- Locates one wafer cassette on top of another, so that a stack of three can't slide apart.
- Sits upright in the top edge of an aluminium side plate, 9 mm wide. The hole is 3.0 mm, reamed 6.5 mm deep, and continues at 2.8 mm to a floor at 7 mm.
- Enters a socket in the cassette above: 3.2 mm wide and 4.5 mm deep. The two cassettes meet on their plates' edges, not on the pin.
- Operators lower a 5.2 kg cassette onto two pins by eye.
- Must never work loose or shed particles; no glue is allowed.
- Sees deionised water and alcohol wipes.
- 12,000 a year.

A cassette lowered by eye needs a forgiving nose, so the pin ends in a full hemisphere. It stands 3.5 mm proud, which leaves 1 mm under the socket's roof and keeps the stack's weight on the plates.

With glue ruled out, I hold it by a press fit. The diameter is 3.03 mm, 0.03 mm over the reamed hole, and it still has 0.17 mm of play in the 3.2 mm socket. The shank is 7 mm long and goes down to the hole's floor, so the floor sets the height, not the press.

The reamed size stops 0.5 mm above that floor. A 1 mm lead at 20° narrows the pin's end to 2.3 mm, which starts it straight and clears the 2.8 mm portion at the bottom.

It is a round piece, 10.5 mm long, turned from bar. Stainless 303 cuts cleanly, and passivating suits it to the wash water.

The model, in OpenSCAD:

```openscad
// Stacking pin.

$fn = 96;

pin_d = 3;
pin_proud = 3.5;
pin_tight = 0.03;
pin_seat = 7;
pin_lead = 1;
pin_lead_angle = 20;

radius = (pin_d + pin_tight) / 2;

module pin() {
    rotate_extrude()
        polygon(concat(
            [
                [0, -pin_seat],
                [radius - pin_lead * tan(pin_lead_angle), -pin_seat],
                [radius, pin_lead - pin_seat]
            ],
            [for (a = [0 : 360 / $fn : 90])
                [radius * cos(a), pin_proud - radius + radius * sin(a)]]
        ));
}

pin();
```
